One axle, used in two places in an appliance door: under the latch and under the pull handle. Distances run from the outer face of the first bearing it enters.
- Latch: bearings at 0 to 3, 24.2 to 27.2 and 40.8 to 43.8 mm. The latch turns between the last two. Spring coils, 5.7 mm inside, reach to 52.3 mm.
- Handle: its levers are the first bearing, 0 to 3.3 mm, and the last, ending at 52.3 mm. Fixed bearings stand 3.8 mm inside each, centre to centre.
- Bearing bores are 5.2 mm in moulded plastic; the latch's own eye is 5.1 mm.
- It enters from one end by hand, is pressed home, and must then stay in the first bearing.
- A wall stands 2.9 mm outside the datum face.
- Loads: 250 N midway between the latch's bearings; 345 N between a lever and its fixed bearing.
- Damp air.
- 400,000 a year, two per door.

The heavier case is the handle: 345 N over 3.8 mm gives 1,310 N mm, and a 5 mm round has a section modulus of 12.3 mm³, so about 107 MPa. Plain cold-heading steel carries that. Headed from wire and zinc plated, the pin needs no machining, which suits 400,000 a year.

The shank is 5 mm and slides freely through every bore. Only a knurl under the head, 5.25 mm across and 3.5 mm long, bites, and it lies in the first bearing in both places. The pin therefore goes in by hand until the last few millimetres.

At 54 mm long it keeps its full diameter past the last coil and the last lever. The final 1.2 mm tapers to 3.4 mm to find the next bore.

The head is 8 mm across and 1.8 mm thick. With 0.2 mm left under it, it stays 0.9 mm clear of the wall, which also stops the pin from backing out.

The part in OpenSCAD (millimetres):

```openscad
// Latch pin. One carries the hook, one the handle. The knurl under the head is drawn smooth at its crests.
// z = 0 is the underside of the head, 0.2 mm outside the first bearing's outer face; the point is toward +z

$fn = 96;

pin_d = 5;
pin_l = 54;
pin_head_d = 8;
pin_head_h = 1.8;
point_d = 3.4;
point_l = 1.2;
knurl_d = 5.25;
knurl_l = 3.5;

r = pin_d / 2;
head = pin_head_d / 2;
knurl = knurl_d / 2;

// points of a quarter arc about c, from angle a0 to a1
function arc(c, radius, a0, a1, n = $fn / 4) =
    [for (i = [0 : n])
        let (a = a0 + (a1 - a0) * i / n)
        c + radius * [cos(a), sin(a)]];

module pin() {
    rotate_extrude()
        polygon(concat(
            [[0, -pin_head_h]],
            arc([head - 0.6, -pin_head_h + 0.6], 0.6, -90, 0),
            arc([head - 0.3, -0.3], 0.3, 0, 90),
            arc([knurl + 0.2, 0.2], 0.2, 270, 180),
            [
                [knurl, knurl_l],
                [r, knurl_l + 0.5],
                [r, pin_l - point_l],
                [point_d / 2, pin_l],
                [0, pin_l]
            ]
        ));
}

pin();
```
